- Carries 909 A from a foil winding to the site's busbar; 15.2 kA for 2 s in a fault.
- Datum: the coil's axis, y to the rear; z = 0 at the foil's lower edge.
- The foil's end, 660 mm high, is joined to it at y = 151.
- A high-voltage coil surrounds it, with a bore of 172 mm radius centred at y = 25, up to z = 694.
- An earthed beam above fills y = 120 to 170, z = 779 to 899.
- Another bar leaves the coil at y = 125 to 133, turns out at z = 716 at 30° to the horizontal, and rises at y = 220 to 228. Keep 10 mm off it.
- A 50 mm spacer stands on that bar's rear, with two M10 threads at z = 807 and 839.
- The site's bar: 80 mm wide, four 13.5 mm holes on 40 × 40 mm, 20 mm from the end; the joint's middle is at z = 914. It pushes sideways with 1,050 N.
- 1,500 a year.

The site's joint sets the width at 80 mm. At 8 mm thick, half-hard copper flat carries 909 / 640 = 1.4 A/mm², less than a foil winding usually runs at, so the bar doesn't heat the joint.

It runs the foil's full height, so the current enters evenly. Above the coil it bends out at 30°, parallel to the other bar and about 14 mm from it, passes under the beam and rises with its inner face at y = 278, on the spacer.

The long edges are rounded to 2 mm, because the nearest high-voltage surface, the upper rim of that coil's bore, is only some 26 mm from them where the bar slopes out, and a sharp edge would concentrate the field.

The offset of 127 mm turns the sideways push into a twist of 133 N·m. Two 11 mm holes, one above the other, take the spacer's bolts and help to hold the bar. The bends have a 16 mm centre-line radius. The bar is tinned.

The part in CadQuery (millimetres):

```python
"""Finish bar. Here z = 0 is the floor; the brief's datum, the foil's lower edge, is at z = 296."""

from math import cos, radians, sin, tan
import cadquery as cq

COIL_Z, COIL_H = 262, 728
LV_TUBE_T = 2
LV_TUBE_FLAT = 123
FOIL_W = 660
PACK_T = 9
EDGE_H = (COIL_H - FOIL_W) / 2
BAR_W, BAR_T, BAR_R, BAR_SLOPE = 80, 8, 16, 30
BAR_EDGE_R = 2  # the finish bar faces the HV winding
BAR_HOLE, BAR_HOLE_PITCH = 13.5, 40  # standard bar end 80
STANDOFF_L = 50
START_Y = LV_TUBE_FLAT + LV_TUBE_T + BAR_T / 2  # middle of each bar in the coil
FINISH_Y = START_Y + BAR_T + 2 * PACK_T
NEUTRAL_Y = 216
STAR_Y = NEUTRAL_Y + BAR_T  # middle of each bar behind the beam
PHASE_Y = STAR_Y + BAR_T + STANDOFF_L
FINISH_BEND_Z = 1002
PHASE_TOP = 1250
BAR_FOOT = COIL_Z + EDGE_H
SPACER_Z, SPACER_PITCH = 1119, 32
CLEARANCE = {4: 4.5, 5: 5.5, 10: 11, 12: 13.5}
FINISH_CRANK = (FINISH_Y, FINISH_BEND_Z, PHASE_Y)


def bar_path(crank, bottom, top):
    """Path (y, z) of a bar that rises from the coil, slopes out under the beam and rises behind it."""
    inner, bend, outer = crank
    outer_bend = bend + (outer - inner) * tan(radians(BAR_SLOPE))
    setback = BAR_R * tan(radians(90 - BAR_SLOPE) / 2)  # from each corner to the ends of its arc
    dy, dz = setback * cos(radians(BAR_SLOPE)), setback * sin(radians(BAR_SLOPE))
    return (
        cq.Workplane("YZ")
        .moveTo(inner, bottom)
        .lineTo(inner, bend - setback)
        .tangentArcPoint((inner + dy, bend + dz), relative=False)
        .lineTo(outer - dy, outer_bend - dz)
        .tangentArcPoint((outer, outer_bend + setback), relative=False)
        .lineTo(outer, top)
    )


def cranked_bar(crank, bottom, top):
    section = cq.Sketch().rect(BAR_W, BAR_T).vertices().fillet(BAR_EDGE_R)
    return (
        cq.Workplane("XY", origin=(0, crank[0], bottom))
        .placeSketch(section)
        .sweep(bar_path(crank, bottom, top))
    )


end_holes = (
    cq.Workplane("XZ", origin=(0, PHASE_Y, PHASE_TOP - BAR_W / 2))
    .rarray(BAR_HOLE_PITCH, BAR_HOLE_PITCH, 2, 2)
    .circle(BAR_HOLE / 2)
    .extrude(BAR_T, both=True)
)
spacer_holes = (
    cq.Workplane("XZ", origin=(0, PHASE_Y, SPACER_Z))
    .pushPoints([(0, -SPACER_PITCH / 2), (0, SPACER_PITCH / 2)])
    .circle(CLEARANCE[10] / 2)
    .extrude(BAR_T, both=True)
)

result = cranked_bar(FINISH_CRANK, BAR_FOOT, PHASE_TOP).cut(end_holes).cut(spacer_holes)
```
